- Closes the front of an outdoor 230 V car charger (IP65, -30 to +50 °C). A card reader and radio work through it.
- Datum: seam centre; x right, y up, z forward, mm.
- Rear shell: outline 162×279, arcs R316, corners R28, widest at y -3; groove 1.2 to 3.8 inside it, 5 deep, gasket 3.4 high. M4 screws at (±37, ±116), (±60, ±42).
- Socket, axis y -85.5: flange 73 across, seated at z 23; body 57 across. Four M3 screws, ±23.5 from the axis, outside its gasket.
- Hinge frame: 80.4 across, neck 34.4 wide, reaching 73.7 above that axis.
- Lock: ears at z 12, screws (±16, -43.5).
- Control board: front z 11.6, screws (±36, 0), (±36, 104).
- Light guide: 4×56 upright at y 71; flange z 19, under a 2.5 seal, screws y 33, 109.
- Socket load: 100 N any way.
- 20,000 yearly.

Metal would screen the card reader and radio, so the cover is flame-retardant polycarbonate. Injection moulding forms the skin, posts and socket recess together.

- **Skin:** 3 mm thick and domed to z 32, which puts its outside at most 32 - 11.6 = 20.4 mm ahead of the control board. The ribs are at most 1.8 mm thick at their roots, to limit sink marks on the front.
- **Socket recess:** a gasket can't seal on a dome, so the recess has a flat floor, 2.5 mm thick. Its 57.5 mm opening clears the socket's round sides by 0.25 mm.
- **Screws:** every screw hole is blind. The socket's four inserts lie on the wet side of its gasket, so their bosses close with 2.5 mm of plastic behind the hole. A 100 N outward pull puts 100 / 4 = 25 N on each.
- **Seam:** a 2.5 mm tongue leaves 2.5 mm in the groove and squeezes the gasket by 26%. At 1.2 mm wide, it stays clear of the groove's sides.

The model, in build123d:

```python
"""Front cover."""

from math import acos, atan2, cos, hypot, radians, sin, sqrt, tan
from build123d import *

HEIGHT, WIDTH, WALL, DRAFT = 279, 162, 3, 2
ARC, CORNER, BELLY = 316, 28, -3  # radius of sides and ends, of the corners; height of the widest line
CROWN, CROWN_ACROSS, CROWN_ALONG, EDGE = 32, 150, 2000, 4
TONGUE = (1.8, 3)
TONGUE_H = 2.5
CASE_SCREWS = [(i * x, j * y) for x, y in ((37, 116), (60, 42)) for i in (-1, 1) for j in (-1, 1)]
CASE_BOSS, M4_SEAT, M3_SEAT = 10.6, 5.6, 4  # holes for heat-set inserts of 6.3 and 4.6 over the knurls
RIB, BOSS, PILOT = 1.4, 6, 2.45  # for 2.9 thread-forming screws
LIGHT_Y, LIGHT_L, LIGHT_W = 71, 56, 4
LIGHT_FLANGE = (16.6, 19)
LIGHT_SCREWS = [(0, LIGHT_Y - 38), (0, LIGHT_Y + 38)]
SEAL_FITTED = 1.7
LIGHT_SEAT = LIGHT_FLANGE[1] + SEAL_FITTED
SOCKET_Y = -85.5
SEAT = 23
SOCKET_WALL = 2.5
SOCKET_R = 28.5
FLANGE_R = 36.5
SOCKET_SCREWS = [(i * 23.5, j * 23.5) for i in (-1, 1) for j in (-1, 1)]
LOCK_SCREWS = [(-16, 42), (16, 42)]
LOCK_EARS = (10, 12)
ARM_W = 27.2
HOOD_R = 40.2
HOOD_W = 34.4
HOOD_END = 73.7
HOOD_NECK = 46
HOOD_FOOT = -5
BOARD_T = 1.6
CONTROL_Z = 10
CONTROL_SCREWS = [(i * 36, y) for y in (0, 104) for i in (-1, 1)]
FLIP = Rot(180, 0, 0)
ON_BASE = (Align.CENTER, Align.CENTER, Align.MIN)
CUT = Mode.SUBTRACT


def level(z):
    return Plane.XY.offset(z)


def post(spots, d, root, tip, draft=0.0, mode=Mode.ADD):
    """Round posts along z, d across at the tip and wider toward the root."""
    h = abs(tip - root)
    with Locations(*spots), Locations(Pos(0, 0, root) * (FLIP if tip < root else Pos())):
        if draft:
            Cone(d / 2 + h * tan(radians(draft)), d / 2, h, align=ON_BASE, mode=mode)
        else:
            Cylinder(d / 2, h, align=ON_BASE, mode=mode)


def bore(spots, d, mouth, floor, draft=0.0):
    post(spots, d, mouth, floor, draft, CUT)


def drafted(sketch, tip, draft, mode=Mode.ADD):
    """A level sketch extruded up or down to z = tip, narrowing by the draft."""
    for face in sketch.faces():
        root = face.center().Z
        prism = extrude(face, abs(tip - root), taper=draft, mode=Mode.PRIVATE)
        add(prism if tip > root else prism.mirror(level(root)), mode=mode)


def block(at, size, root, tip, draft=0.5, mode=Mode.ADD):
    """A rib or pad along z, of this size at the tip and wider toward the root."""
    grow = 2 * abs(tip - root) * tan(radians(draft))
    with BuildSketch(level(root)) as foot, Locations(at):
        Rectangle(size[0] + grow, size[1] + grow)
    drafted(foot.sketch, tip, draft, mode)


def outline(inset, z):
    """The barrel outline: four arcs with round corners."""
    with BuildSketch(level(z)) as shape:
        Rectangle(2 * WIDTH, 2 * HEIGHT)
        for side in (-1, 1):
            for centre in ((side * (ARC - WIDTH / 2), BELLY), (0, side * (ARC - HEIGHT / 2))):
                with Locations(Location(centre, 45)):
                    Circle(ARC - inset, mode=Mode.INTERSECT)
        fillet(shape.vertices(), CORNER - inset)
    return shape.sketch


def band(insets, z):
    return outline(insets[0], z) - outline(insets[1], z)


def crown_z(x, y):
    return CROWN - CROWN_ALONG + sqrt((CROWN_ALONG - CROWN_ACROSS + sqrt(CROWN_ACROSS**2 - x * x)) ** 2 - y * y)


def dome(inset):
    """The cover's solid form, so far under its skin."""
    spine, r = Axis((0, 0, CROWN - CROWN_ALONG), (1, 0, 0)), CROWN_ACROSS - inset
    with BuildPart() as form:
        drafted(outline(inset, 0), CROWN + 1, DRAFT)
        with BuildSketch(Plane.XZ, mode=Mode.PRIVATE) as section, Locations(Location((0, CROWN - CROWN_ACROSS), -90)):
            Circle(r)
        revolve(section.sketch.rotate(spine, -6), spine, 12, mode=Mode.INTERSECT)
        fillet(form.faces().sort_by(Axis.Z)[-1].edges(), max(EDGE - inset, 1.5))
    return form.part


def keyhole(r, width, end, z, foot=HOOD_FOOT, chin=0.0):
    """The hinge frame's outline: a half round that narrows into its neck, with a smaller round below it."""
    touch = atan2(HOOD_NECK, width / 2) - acos(r / hypot(HOOD_NECK, width / 2))
    right = [(width / 2, end), (width / 2, HOOD_NECK), (r * cos(touch), r * sin(touch))]
    left, low = [(-x, y) for x, y in right], sqrt(r * r - foot * foot)
    with BuildSketch(level(z)) as shape:
        with BuildLine():
            Polyline(*right[::-1], *left)
            RadiusArc(left[-1], (-low, foot), -r)
            Line((-low, foot), (low, foot))
            RadiusArc((low, foot), right[-1], -r)
        make_face()
        fillet(shape.vertices().group_by(Axis.Y)[-2], 12)
        fillet(shape.vertices().group_by(Axis.Y)[-1], (width - ARM_W) * 0.75)
        if chin:
            Circle(chin)
    return shape.sketch


def light_slot(grow, z):
    with BuildSketch(level(z)) as shape, Locations((0, LIGHT_Y)):
        RectangleRounded(LIGHT_W + 2 * grow, LIGHT_L + 2 * grow, 1.2 + grow)
    return shape.sketch


def tie_ribs(root, tip):
    """A rib from each case screw's boss to the nearest wall."""
    for x, y in CASE_SCREWS:
        if abs(y) > abs(x):
            block((x, y * 1.1), (RIB, abs(y) * 0.2), root, tip)
        else:
            block((x * 1.2, y), (abs(x) * 0.4, RIB), root, tip)


def on_socket(spots):
    return [(x, y + SOCKET_Y) for x, y in spots]


def recess(grow, z):
    return Pos(0, SOCKET_Y) * keyhole(HOOD_R + grow, HOOD_W + 2 * grow, HOOD_END + grow, z, HOOD_FOOT - grow, FLANGE_R + grow)


with BuildPart() as cover:
    add(dome(0))
    add(dome(WALL), mode=CUT)
    with BuildPart():  # posts, ribs and seats under the skin
        post(CASE_SCREWS, CASE_BOSS, CROWN, 0, 0.5)
        tie_ribs(CROWN, 1)
        for y in (10, CASE_SCREWS[1][1]):
            block((0, y), (WIDTH, RIB), CROWN, 18)
        post(CONTROL_SCREWS, BOSS, CROWN, CONTROL_Z + BOARD_T, 0.5)
        post(LIGHT_SCREWS, BOSS, CROWN, LIGHT_FLANGE[1], 0.5)
        drafted(light_slot(2.5, CROWN), LIGHT_SEAT, 0.5)
        drafted(recess(WALL, CROWN), SEAT - SOCKET_WALL, 1)
        post(on_socket(SOCKET_SCREWS), 7.5, SEAT - 1, SEAT - 10, 0.5)
        post(on_socket(LOCK_SCREWS), BOSS, SEAT - 1, LOCK_EARS[1], 0.5)
        add(dome(WALL / 2), mode=Mode.INTERSECT)
    extrude(band(TONGUE, 0), -TONGUE_H)
    drafted(recess(0.5, CROWN + 1), SEAT, 1, CUT)
    bore([(0, SOCKET_Y)], 2 * SOCKET_R + 0.5, SEAT - SOCKET_WALL, SEAT, 1)
    bore(on_socket(SOCKET_SCREWS), M3_SEAT, SEAT, SEAT - 7.5)
    bore(on_socket(LOCK_SCREWS), PILOT, LOCK_EARS[1], SEAT - SOCKET_WALL)
    drafted(light_slot(0.25, LIGHT_SEAT), CROWN, 0.5, CUT)
    for spots, d in ((CASE_SCREWS, M4_SEAT - 0.6), (CONTROL_SCREWS, PILOT - 0.15)):
        for spot in spots:
            bore([spot], d, 0, round(crown_z(*spot) - WALL), 0.5)
    bore(CASE_SCREWS, M4_SEAT - 0.1, 0, 9, 0.6)
    for spot in LIGHT_SCREWS:
        bore([spot], PILOT - 0.15, LIGHT_FLANGE[1], round(crown_z(*spot) - 2.3, 1), 0.6)

result = cover.part
```
